In the gooseneck of a camera crane, a levelling rod ends in a ball joint on a fixed cross shaft of 24.95 mm diameter, and something on each side must keep that joint in the middle; two are needed a year. The joint's ball is 31 mm wide, with end faces 31 mm across. Its housing is 22 mm wide and 60 mm across and swings as the arm moves, so it must stay free. The pads that hold the shaft have their inner faces 106.4 mm to either side of the middle. Side loads are slight, and the shaft is pushed in from one side during assembly.

This is a spacer, so a saw cut from standard tube does the job: mild steel, 31.75 mm outside with a 3 mm wall.

The bore is then 25.75 mm, which slides over the shaft with 0.4 mm all round and needs no machining. The outside is hardly larger than the ball's end face. So the sleeve bears on the ball, while the housing, set back 4.5 mm on each side, swings clear of it.

Between ball and pad there are 90.9 mm. I cut the sleeve to 90.4 mm. The half millimetre of play lets it drop into place before the shaft is pushed through, and keeps it from clamping the ball. The rod may wander by that much sideways, which the ball joint allows.

The model, in build123d:

```python
"""Neck sleeve."""

from build123d import *

PLATE10 = 9.53
PLATE19 = 19.05
WALL = 3
ROD_EYE_W = 31
SLEEVE_D = 31.75
SLEEVE_PLAY = 0.5
NECK_HALF = 135
NECK_IN = NECK_HALF - PLATE10


def round_section(diameter, wall=0):
    with BuildSketch(mode=Mode.PRIVATE) as sketch:
        Circle(diameter / 2)
        if wall:
            Circle(diameter / 2 - wall, mode=Mode.SUBTRACT)
    return sketch.sketch


diameter = SLEEVE_D
wall = WALL
length = NECK_IN - PLATE19 - ROD_EYE_W / 2 - SLEEVE_PLAY

with BuildPart() as tube:
    extrude(round_section(diameter, wall), length)

result = tube.part
```
